This hub joins a motor shaft to the sliding disc of its holding brake and passes on up to 10.8 N m; 6,000 a year. From the shaft's shoulder, the 12 m5 seat is 14 mm long and ends at a circlip, with a 4 × 4 × 12 key at its middle that stands 7.5 mm from the axis and has 0.2 mm chamfers. Fixed brake parts with 21 mm bores surround the hub up to 7.95 mm, and the disc lies from there to 11.95 mm, with internal teeth of module 1.5 (16 teeth, 30°, tips at 22.5 mm, roots at 26.2); behind it is a plate with a 28 mm bore. The disc is fitted and changed from the rear with the hub in place.

Spline and keyway both run along the axis, so the hub can be pressed and sintered in steel with its teeth finished. Only neck, bore and lead-in are turned.

The neck is 19.5 mm across and turns 0.75 mm clear of the fixed bores. It is 8.7 mm long, so the teeth begin 0.75 mm behind the fixed parts and leave room for wear and heat. The teeth are 25.5 mm over their tips and 0.08 mm thinner than the disc's gaps, which lets the disc slide.

The rear end is coned down to 20 mm, inside the disc's own teeth, and so centres the disc as it goes on.

The bore is 12 H6: at most 0.015 mm tight, because only 1.8 mm of steel stands over the keyway's corners. Those are rounded to 0.5 mm. The key carries the torque, at about 127 MPa on its flank.

The part in build123d (millimetres):

```python
"""Brake hub."""

import functools
import math
from build123d import *

LEAD_IN = 0.5
SPLINE_MODULE, SPLINE_TEETH, SPLINE_ANGLE, SPLINE_PLAY = 1.5, 16, 30, 0.08
HUB_L = 14
HUB_BORE = 12
HUB_NECK_D, HUB_NECK_L = 19.5, 8.7  # passes through the armature, with room for wear and heat
HUB_LEAD_IN = [(10, HUB_L), (13, HUB_L - 1.8)]  # starts inside the disc's teeth, and so centres the disc
KEY = (4, 4, 12)
KEYWAY_TOP = 7.8
KEYWAY_R = 0.5
UP = (Align.CENTER, Align.CENTER, Align.MIN)


def polar(r, degrees):
    return r * math.cos(math.radians(degrees)), r * math.sin(math.radians(degrees))


def half_section(*points):
    """An outline of (radius, z) or (radius, z, corner radius) points, to revolve about Z."""
    with BuildSketch(Plane.XZ) as section:
        Polygon(*[p[:2] for p in points], align=None)
        for p in points:
            if len(p) > 2:
                fillet(section.vertices().sort_by_distance((p[0], p[1], 0))[0], p[2])
    return section.sketch


def bore_outline(d, length, edge=LEAD_IN):
    return [(d / 2 + edge, 0), (d / 2, edge), (d / 2, length - edge), (d / 2 + edge, length)]


def spline_outline(root, tip, thicker):
    """Involute spline of 30 degrees between two radii; thicker is added to each tooth on the pitch circle."""
    pitch = SPLINE_MODULE * SPLINE_TEETH / 2
    base = pitch * math.cos(math.radians(SPLINE_ANGLE))
    involute = lambda r: math.tan(math.acos(base / r)) - math.acos(base / r)
    half = lambda r: math.degrees((math.pi * SPLINE_MODULE / 2 + thicker) / (2 * pitch) + involute(pitch) - involute(r))
    step = 360 / SPLINE_TEETH
    with BuildSketch() as outline:
        with BuildLine():
            for a in (k * step for k in range(SPLINE_TEETH)):
                ThreePointArc(*[polar(r, a - half(r)) for r in (root, pitch, tip)])
                ThreePointArc(polar(tip, a - half(tip)), polar(tip, a), polar(tip, a + half(tip)))
                ThreePointArc(*[polar(r, a + half(r)) for r in (tip, pitch, root)])
                ThreePointArc(polar(root, a + half(root)), polar(root, a + step / 2), polar(root, a + step - half(root)))
        make_face()
    return outline.sketch


@functools.cache
def hub_outline():
    return spline_outline(10.9, 12.75, -SPLINE_PLAY)


def hub_bore(d):
    with BuildSketch() as bore:
        Circle(d / 2)
        Rectangle(KEYWAY_TOP, KEY[0], align=(Align.MIN, Align.CENTER))
        fillet(bore.vertices().group_by(Axis.X)[-1], KEYWAY_R)
    return bore.sketch


with BuildPart() as part:
    Cylinder(HUB_NECK_D / 2, HUB_NECK_L, align=UP)
    extrude(Plane.XY.offset(HUB_NECK_L) * hub_outline(), HUB_L - HUB_NECK_L, dir=(0, 0, 1))
    extrude(hub_bore(HUB_BORE), HUB_L, mode=Mode.SUBTRACT)
    revolve(half_section(*HUB_LEAD_IN, (HUB_LEAD_IN[1][0], HUB_L)), Axis.Z, mode=Mode.SUBTRACT)
    revolve(half_section((0, 0), *bore_outline(HUB_BORE, HUB_L, 0.3)[:2]), Axis.Z, mode=Mode.SUBTRACT)

result = part.part
```
